On the wrist shaft of a palletizing robot, two pairs of taper roller bearings must stand a fixed distance apart. This part keeps their inner rings 80 mm apart on a 50 mm shaft, while a shaft nut, M50 × 1.5, clamps the whole row endways. The inner rings' end faces reach from 50 to 63.5 mm in diameter. Round the part, a 72 mm bore in the forearm swings to and fro and must not touch it. It sees no side load, sits in grease behind seals, and is put in place before the shaft is pushed through. One per robot makes 60 a year.

Only end pressure acts here, so a plain tube does the job: C45, turned from tube and blackened. What matters is that its two ends are parallel and 80 mm apart, because a skewed end would tilt the bearing rings.

The bore is 50.5 mm, a quarter of a millimetre clear all round, so the shaft slides through without the spacer steering it. The outside is 60 mm. That stays within the rings' 63.5 mm end faces and leaves 6 mm to the swinging bore.

The ends have 0.8 mm chamfers inside and out. The remaining contact ring, 52.1 to 58.4 mm, has 547 mm², so every 10 kN of clamping force presses with only 18 MPa.

The model, in OpenSCAD:

```openscad
// Wrist spacer.

$fn = 96;

WRIST_BEARING = [50, 80, 40];
WRIST_PAIR_AT = 60;
WRIST_INNER = WRIST_PAIR_AT - WRIST_BEARING[2] / 2;

edge = 0.8;

// A turned tube between two diameters, with every corner chamfered.
module tube(outer, inner, start, end) {
    ro = outer / 2;
    ri = inner / 2;
    rotate_extrude()
        polygon([
            [ri + edge, start],
            [ro - edge, start],
            [ro, start + edge],
            [ro, end - edge],
            [ro - edge, end],
            [ri + edge, end],
            [ri, end - edge],
            [ri, start + edge]
        ]);
}

tube(WRIST_BEARING[0] + 10, WRIST_BEARING[0] + 0.5, -WRIST_INNER, WRIST_INNER);
```
